- Carries six braking resistors in a drive cabinet and shields the electronics behind from their heat.
- Datum: cabinet axis and floor top. The carrying face stands 275 mm from the axis and looks outward.
- Each resistor: 215 x 30 mm foot, case 187 mm long in the middle of it, 60 mm deep, 0.62 kg, two 4.5 mm holes 200 mm apart. Its thermal switch opens at 180 °C.
- Leave 25 mm of air between resistors, and 40 mm above the fans, whose tops are 25 mm up.
- The floor has M4 threads 238 mm from the axis, at 60 and 170 mm either side of the middle.
- Room: the lid is 227 mm up; the sloping cover leaves 260 mm either side at that height; drives behind reach out to 222 mm from the axis.
- The resistors' cases must be earthed through it. The floor is earthed, but painted.
- 40 a year.

Six resistors fit as two columns of three, on edge so that air passes between them. The lowest starts at 25 + 40 = 65 mm. Three feet and two gaps take 140 mm, which ends at 205, so the wall is 215 mm high. Two 215 mm columns with 9 mm between them need 439 mm, hence a width of 450. The cases end 14 mm short of their feet, so there are 9 + 2 x 14 = 37 mm of air between the columns.

It is laser-cut from 5 mm aluminium 5052-H32 and bent once, with a 7.5 mm inside radius. The sheet stands the heat, spreads it, and is thick enough for twelve M4 threads, so no nuts are needed behind. It stays bare, which joins the resistors' cases to it through their feet. Its own earth is the floor, which is painted: the paint must be kept off under the wall's foot, or the cases may have no earth.

The foot turns inward, away from the fans, and is 48 mm deep. It ends 227 mm from the axis, clear of the drives, and has four 4.5 mm holes over the floor's threads.

CAD program (CadQuery, mm):

```python
"""Resistor wall. x = 0 is the carrying face, 275 mm from the cabinet axis, with +x outward; z = 0 is the floor's top."""

import cadquery as cq

BOTH = (1, -1)
CLEAR = {3: 3.4, 4: 4.5, 5: 5.5, 6: 6.6, 8: 9, 10: 11, 12: 13, 16: 17.5}  # ISO 273

STAND_FOOT = 48
STAND_T = 5
STAND_BEND = 7.5
RESISTOR_PITCH = 200
RESISTOR_Y = 112
RESISTOR_Z = (80, 135, 190)
WALL_W = 450
WALL_H = 215
WALL_SCREWS = [(-37, y) for y in (-170, -60, 60, 170)]
WALL_HOLES = [(s * RESISTOR_Y + t * RESISTOR_PITCH / 2, z) for s in BOTH for t in BOTH for z in RESISTOR_Z]

t, r = STAND_T, STAND_BEND
stand = (
    cq.Workplane("XZ")
    .moveTo(-STAND_FOOT, 0)
    .lineTo(-(r + t), 0)
    .tangentArcPoint((0, r + t), relative=False)
    .lineTo(0, WALL_H)
    .lineTo(-t, WALL_H)
    .lineTo(-t, r + t)
    .tangentArcPoint((-(r + t), t), relative=False)
    .lineTo(-STAND_FOOT, t)
    .close()
    .extrude(WALL_W / 2, both=True)
)
screw_holes = cq.Workplane("XY").pushPoints(WALL_SCREWS).circle(CLEAR[4] / 2).extrude(t)
resistor_holes = cq.Workplane("YZ").pushPoints(WALL_HOLES).circle(4 / 2).extrude(-t)

result = stand.cut(screw_holes).cut(resistor_holes)
```
